Background: at the foot of a softener's resin bed, a strainer lets water into the central pipe and keeps the beads out. In backwash the flow reverses.

Requirements, with z = 0 at the joint with the cap above it:
- The ABS cap has a flange of 65.6 mm and a spigot 3 mm deep, 60.7 mm across at its root and 59.8 mm at its end. The joint is never opened.
- It goes in through a neck of 66 mm bore.
- The vessel's dished floor lies at z −71.5 on the axis, and 0.6 mm higher at 15 mm radius.
- It stands on that floor and carries the pipe while resin is poured.
- Beads of 0.4 mm and larger must stay out.
- Flow 30 l/min either way, through at least 250 mm² of openings.
- Drinking water, 4 to 40 °C.
- 60,000 a year.

ABS suits, because it can be cemented to the ABS cap. The difficulty is moulding fine slots without slides, so all of them lie in faces square to the mould's pull. That gives a cup with two treads, 25 and 50 mm below the rim.

Each tread has four ring slots, 0.3 mm wide outside and 0.52 mm inside. A bead that gets past the outer edge can't wedge, and the V-shaped ribs that form the slots draw out easily. Eight ribs across each tread tie the rings together. The slots leave about 320 mm² open.

The rim is 65.6 mm across and passes the neck with 0.2 mm a side. The gate sits on a flat 0.7 mm deep, so its stub can't scrape. A hollow closed foot, 30 mm across, reaches down to z −70.5. It clears the dished floor by about 0.4 mm at its edge, and stands on it during filling.

The model, in FreeCAD:

```python
"""Bottom distributor."""

import math
import FreeCAD as App
import Part
from FreeCAD import Vector

DRAFT = 0.6
GATE_FLAT = 0.7  # sinks the gate of a moulding that goes into a close bore
BASKET_STEP = 25
BASKET_FOOT = 20.5
BASKET_SLOT = 0.3
BASKET_PITCH = 1.5
BOTTOM_RIM_D = 65.6

ORIGIN = Vector(0, 0, 0)
X_AXIS = Vector(1, 0, 0)
Z_AXIS = Vector(0, 0, 1)


def tan(angle):
    return math.tan(math.radians(angle))


def turned(*outline):
    """A solid of revolution about z, from (radius, height) points."""
    points = [Vector(r, 0, z) for r, z in outline]
    profile = Part.Face(Part.makePolygon(points + points[:1]))
    return profile.revolve(ORIGIN, Z_AXIS, 360)


def pin(d, z0, z1):
    """A post or cored hole, d across at z0, that tapers toward z1."""
    return turned((0, z0), (d / 2, z0), (d / 2 - abs(z1 - z0) * tan(DRAFT), z1), (0, z1))


def gate_flat(r):
    """The waste beyond a flat for the gate, on the +x side of a rim whose radius is r."""
    return Part.makeBox(10, 2 * r, 10, Vector(r - GATE_FLAT, -r, -5))


def basket_cup(inset):
    """A cup with two treads, which hangs from z = 0."""
    floor = 0.75 * inset
    return turned((0, floor - 2 * BASKET_STEP), (23.7 - inset, floor - 2 * BASKET_STEP), (24 - inset, floor - BASKET_STEP), (31.7 - inset, floor - BASKET_STEP), (32 - inset, 0), (0, 0))


def tapered_block(length, width, height):
    """A block centred on z that stands on z = 0 and narrows upward by the draft."""
    x, y, s = length / 2, width / 2, height * tan(DRAFT)
    block = Part.makeWedge(-x, 0, -y, s - y, s - x, x, height, y, y - s, x - s)
    return block.rotated(ORIGIN, X_AXIS, 90)


def basket(rim_d):
    """Each tread has four V-shaped ring slots, finer outside than the resin's beads, and eight ribs across them."""
    cup = basket_cup(0).fuse(pin(rim_d, 0, -3)).cut(gate_flat(rim_d / 2)).cut(basket_cup(1.6))
    for r0, z in ((24.9, -BASKET_STEP), (17.1, -2 * BASKET_STEP)):
        for r in (r0 + k * BASKET_PITCH for k in range(4)):
            cup = cup.cut(turned((r - BASKET_SLOT / 2, z), (r + BASKET_SLOT / 2, z), (r + 0.26, z + 1.2), (r - 0.26, z + 1.2)))
        rib = tapered_block(6.6, 1.6, 3).translated(Vector(r0 + 2.2, 0, z))
        ribs = [rib.rotated(ORIGIN, Z_AXIS, k * 45) for k in range(8)]
        cup = cup.multiFuse(ribs).removeSplitter()
    return cup


tread = -2 * BASKET_STEP
bottom = (
    basket(BOTTOM_RIM_D)
    .fuse(pin(30, tread, tread - BASKET_FOOT))
    .cut(pin(26.8, tread + 2, tread - BASKET_FOOT + 1.6))
    .removeSplitter()
)

result = bottom
Part.show(result)
```
